A warehouse truck runs on two load wheels at the ends of its legs. This part keeps shoes and loose film off the top of one wheel.

Datum: the wheel's axis, and its inner face.
- The wheel is 340 mm in diameter and 115 wide, with a polyurethane tread.
- A steel axle plate, 25 thick, stands inboard, its outer face 8 from the wheel. Its upper edge can be cut to any curve and is the only support.
- Behind the wheel the leg ends 180 from the axis. The leg's top is 105 above the axis, and its outer side 117 from the datum face.
- In front, everything lower than 60 above the axis stays open for a scanner's view.
- Pallets pass 240 above the axis.
- Someone may step on the outer edge: 1,000 N.
- Dry indoor use; 300 a year.

The part has to cover the tread closely and carry a foot from one edge. I use 6 mm S235 sheet, laser-cut and rolled, because one curved strip does it without tooling.

The inside is rolled to R180, which leaves 10 mm round the tyre. The strip starts 17 mm in on the axle plate's edge, where it is welded, and ends flush with the leg's outer side, so it is 142 wide. A foot on the outer edge has a lever of 125 from the plate. If 200 mm of the strip shares it, the stress is 125,000/1,200 = 104 MPa, which S235 bears.

The arc runs from 35° above the horizontal in front to 122°. A short straight nose ends more than 80 above the axis, clear of the scanner's view. A longer straight tail runs down to 9 mm short of the leg, just above its top.

CAD program (FreeCAD, mm):

```python
"""Fender of the right load wheel. The origin is on the floor under the truck's steering axis, not at the brief's datum:
the wheel's axis lies at y = 1560, z = 170, and its inner face at x = 553. +x points outboard, +y to the front."""

import math
import FreeCAD as App
import Part
from FreeCAD import Vector

HALF_W = 670
WALL = 6
WHEELBASE = 1560
LOAD_WHEEL_D = 340
AXLE_Z = LOAD_WHEEL_D / 2
LEG_X = 520


def polar(r, angle):
    return Vector(0, r * math.cos(math.radians(angle)), r * math.sin(math.radians(angle)))


def fender_path(r):
    """Points of the fender at radius r, from its nose over the wheel to the leg, in (y, z)."""
    start, end = 35, 122
    axle = Vector(LEG_X + 8, WHEELBASE, AXLE_Z)
    a, top, b = [axle + polar(r, angle) for angle in (start, (start + end) / 2, end)]
    nose, tail = polar(25, start - 90), polar(85, end + 90)
    return [a + nose, a, top, b, b + tail]


def folded(outside, inside):
    """The section of a bent sheet between its two sides, each a line, an arc and a line."""
    edges = []
    for p, following in ((outside, inside[-1]), (inside[::-1], outside[0])):
        edges += [
            Part.makeLine(p[0], p[1]),
            Part.Arc(p[1], p[2], p[3]).toShape(),
            Part.makeLine(p[3], p[4]),
            Part.makeLine(p[4], following),
        ]
    return Part.Face(Part.Wire(edges))


r = LOAD_WHEEL_D / 2 + 16
section = folded(fender_path(r), fender_path(r - WALL))
fender = section.extrude(Vector(HALF_W - LEG_X - 8, 0, 0))

result = fender
Part.show(result)
```
